Please design the strip that links a cable core to a plug's pin inside a thermocouple socket. Datum: the terminal screw's axis and the strip's underside.

- Screw end: an M2 screw clamps the strip and a bare 0.5 mm core onto a 4.5 mm flange, in a pocket 5.0 mm square.
- Towards the mating face, 16.2 mm from the axis, a groove at least 1.6 mm wide leads over the pin. Its roof is 1.0 mm above the datum.
- The pin is 2.4 x 0.8 mm and slides in under the strip. A spring presses it up with 5 N at 12.5 mm from the axis.

Pin and core are the positive alloy of a type K thermocouple, 90% nickel and 10% chromium, and no other metal may come between them. The socket works at up to 100 °C and is plugged by hand. We need 5,000 a year.

To keep one alloy in the circuit, the strip is type K positive alloy too, 0.5 mm thick and stamped in a progressive die. Common 80/20 nichrome will not do, as its thermoelectric voltage differs. A 4.6 mm square pad with a 2.2 mm hole fits the pocket. From it a 1.4 mm wide finger runs over the pin, in the groove, whose walls stop the strip turning as the screw tightens; the pocket alone would let it turn about 5°.

As a plain cantilever the finger would see 5 x 10.2 / 0.058 = 880 MPa and bend away. So it runs flat to 14.2 mm from the axis, then turns up 25° until its nose touches the groove's roof. Held at both ends, it sees about 170 MPa, and the spring's force goes into the housing.

The same upturn is the pin's lead-in: the underside rises about 0.5 mm at the tip. The bend has a 0.5 mm inside radius, one strip thickness.

CAD program (CadQuery, mm):

```python
"""Positive contact."""

from math import cos, radians, sin
import cadquery as cq

BLADE_T = 0.8
STRIP_R = 0.3
SOCKET_H = 8.0
BLADE_Z = 3.4
ROOF_Z = 5.2
TERMINAL_X = 16.2
CONTACT_T, CONTACT_L, CONTACT_W, CONTACT_HOLE, PAD_W = 0.5, 14.2, 1.4, 2.2, 4.6
CONTACT_Z = BLADE_Z + BLADE_T
LEAD_ANGLE, LEAD_R = 25, 0.5
LEAD_L = (ROOF_Z - CONTACT_Z - CONTACT_T - LEAD_R * (1 - cos(radians(LEAD_ANGLE)))) / sin(radians(LEAD_ANGLE))


def leaf(thickness, width, hole, flat, radius, angle, length):
    """A pierced pad with a finger: flat at first, then bent up by angle, with a straight length after it."""
    s, c = sin(radians(angle)), cos(radians(angle))
    outer = radius + thickness
    strip = (
        cq.Workplane("XZ")
        .moveTo(PAD_W / 2, 0)
        .lineTo(-flat, 0)
        .tangentArcPoint((-flat - outer * s, outer * (1 - c)), relative=False)
        .line(-length * c, length * s)
        .line(thickness * s, thickness * c)
        .line(length * c, -length * s)
        .tangentArcPoint((-flat, thickness), relative=False)
        .lineTo(PAD_W / 2, thickness)
        .close()
        .extrude(PAD_W / 2, both=True)
    )
    sides = (
        cq.Workplane("XY", origin=(-(PAD_W + TERMINAL_X) / 2, 0, -SOCKET_H))
        .rarray(1, width + PAD_W, 1, 2)
        .rect(TERMINAL_X, PAD_W)
        .extrude(2 * SOCKET_H)
        .edges("|Z")
        .fillet(STRIP_R)
    )
    return strip.cut(sides).cut(cq.Workplane("XY").circle(hole / 2).extrude(thickness))


result = leaf(CONTACT_T, CONTACT_W, CONTACT_HOLE, CONTACT_L, LEAD_R, LEAD_ANGLE, LEAD_L)
```
